- Carries the negative side of a 540 V DC link, 110 kW, from three rectifier modules past three capacitors to two transistor modules.
- The transistors draw up to 303 A rms from the link: 204 A of direct current, and 224 A of ripple at 20 kHz, which the capacitors supply.
- Datum: the middle of the centre capacitor, in the plane of the terminals.
- Negative M6 terminals (x, y): -250 and -180, 14; -92, 0 and 92, 16; 175, 215 and 255, -11.5.
- The positive conductor lies at y = -24 to -4 on the left and y = 4 to 17 on the right. Between x = 113 and 154 it rises 39 mm clear.
- Keep 8 mm from it, and 10 mm from the rectifiers' gate tabs at y = -31, which are at positive potential.
- Dry cabinet, 40 °C hall.
- Needed: 60 a year.

The negative terminals change sides between capacitors and rectifiers, so the bar has to cross over. The positive conductor already rises there, so mine can stay flat and pass under it. The crossing leg is 20 mm wide, from x = 123.5 to 143.5, with at least 10 mm of air on each side.

The direct current is 110,000 / 540 = 204 A. Left of the crossing the bar is 20 × 6 mm, which gives 1.7 A/mm². On the right it narrows to 13 mm, or 2.6 A/mm² between the holes. That keeps its edge 14 mm from the gate tabs, and 8 mm from the positive conductor on the inside.

Between capacitors and transistors the 224 A of ripple comes on top. At 20 kHz it keeps to the outer 0.5 mm of the copper, which is 52 × 0.5 = 26 mm² at most, so it runs at 8.6 A/mm² or more. The low figure for direct current doesn't cover that: the bar's temperature there must be measured at full power before the year's bars are cut.

Copper ETP conducts best for its price. A flat outline is cut by laser from 6 mm plate, with no bends. Eight 6.6 mm holes are drilled in a jig so that they meet the terminals. The copper stays bare, so its joints must be cleaned just before assembly.

The part in FreeCAD (millimetres):

```python
"""Minus link bar. z = 0 is the middle of its thickness, 3 above the plane of the terminals."""

import FreeCAD as App
import Part
from FreeCAD import Vector

BUS_BAR = (20, 6)
BUS_GAP = 8
INVERTER_X, RECTIFIER_X, LINK_CAP_PITCH, IGBT_PITCH, RECTIFIER_PITCH = -215, 215, 92, 70, 40
LINK_CAP_POLES = 32
IGBT_POLES = 28
RECTIFIER_POLES = 23
BUS_NECK = 13
BUS_HOP_X = (107, 160)
SIDES = (-1, 1)


def spread(count, pitch, middle=0):
    return [middle + (k - (count - 1) / 2) * pitch for k in range(count)]


def drill(shape, seats, diameter, depth):
    return shape.cut([Part.makeCylinder(diameter / 2, depth, s, Vector(0, 0, -1)) for s in seats])


CLEAR = {3: 3.4, 4: 4.5, 5: 5.5, 6: 6.6, 8: 9, 10: 11, 12: 13.5, 16: 17.5}
BUS_TAPS = [(x, pitch / 2) for xs, pitch in ((spread(2, IGBT_PITCH, INVERTER_X), IGBT_POLES), (spread(3, LINK_CAP_PITCH), LINK_CAP_POLES), (spread(3, RECTIFIER_PITCH, RECTIFIER_X), RECTIFIER_POLES)) for x in xs]


def link_bar_plan(side):
    """It runs on that side along bridge and capacitors, and changes sides for the rectifier, whose poles lie the other way round.
    There it is cut back to 13 wide, which keeps it 14 from the rectifiers' gate tabs."""
    wide, low = BUS_BAR[0], BUS_GAP / 2
    start, (near, far), end = BUS_TAPS[0][0] - 15, spread(2, wide, sum(BUS_HOP_X) / 2), BUS_TAPS[-1][0] + 15
    return [(x, side * y) for x, y in ((start, low), (near, low), (near, -low - BUS_NECK), (end, -low - BUS_NECK), (end, -low), (far, -low), (far, low + wide), (start, low + wide))]


def link_bar_holes(side):
    return [Vector(x, side * y * SIDES[x < BUS_HOP_X[0]], BUS_BAR[1] / 2) for x, y in BUS_TAPS]


thick = BUS_BAR[1]
corners = [Vector(x, y, -thick / 2) for x, y in link_bar_plan(1)]
part = Part.Face(Part.makePolygon(corners + corners[:1])).extrude(Vector(0, 0, thick))
part = part.makeFillet(2, [e for e in part.Edges if e.BoundBox.ZLength > thick / 2])
part = drill(part, link_bar_holes(1), CLEAR[6], thick)

result = part
Part.show(result)
```
